A 46-litre adhesive tank with 2 mm stainless walls hangs in an opening of a robot's deck. The same bracket is wanted in two places: a pair outside, by which the tank sits on the deck, and a pair inside, on which a guard grid lies. That makes 800 a year.

- Tank wall: flat, upright, 275 mm wide.
- Deck and grid: level, each with two M6 screws per bracket, 110 mm apart and 17 mm from the wall.
- The deck's opening leaves 2 mm round the tank.
- Inside, 11 mm weld nuts must fit under the screws.
- Full tank with fittings: about 900 N, shared by the outer pair.
- Wet, alkaline adhesive, and daily rinsing.

The bracket needs one face on the wall and one on the deck, which is what an angle is. A 30 x 30 x 3 mm section in 304 is sawn to 160 mm and drilled, with no bending. It welds to the tank's own steel and resists the alkaline adhesive.

Each outer ear carries 450 N. If it bore only at the screws, 17 mm out, the leg would bend with 7,650 N·mm. A section 160 x 3 mm has a modulus of 240 mm³, so the stress is 32 MPa. The length also spreads the pull along the thin tank wall, where a short tab would dent it.

The two 6.6 mm holes leave 9 mm between a 10 mm screw head and the upright leg, and 8 mm from the head to the free edge. Turned over, with nuts welded underneath, the same ear makes the ledge for the grid.

The model, in FreeCAD:

```python
"""Tank ear."""

import FreeCAD as App
import Part
from FreeCAD import Vector

CLEAR = {3: 3.4, 4: 4.5, 5: 5.5, 6: 6.6, 8: 9, 10: 11, 12: 13.5}


class TANK:
    ear = 30
    ear_t = 3
    ear_long = 160
    ear_screws = (-55, 55)


EAR_HOLE = TANK.ear / 2 + 2

points = [(0, 0), (TANK.ear, 0), (TANK.ear, TANK.ear_t), (TANK.ear_t, TANK.ear_t), (TANK.ear_t, TANK.ear), (0, TANK.ear)]
outline = Part.makePolygon([Vector(x, -TANK.ear_long / 2, z) for x, z in [*points, points[0]]])
part = Part.Face(outline).extrude(Vector(0, TANK.ear_long, 0))

for y in TANK.ear_screws:
    part = part.cut(Part.makeCylinder(CLEAR[6] / 2, TANK.ear_t + 2, Vector(EAR_HOLE, y, -1)))

result = part
Part.show(result)
```
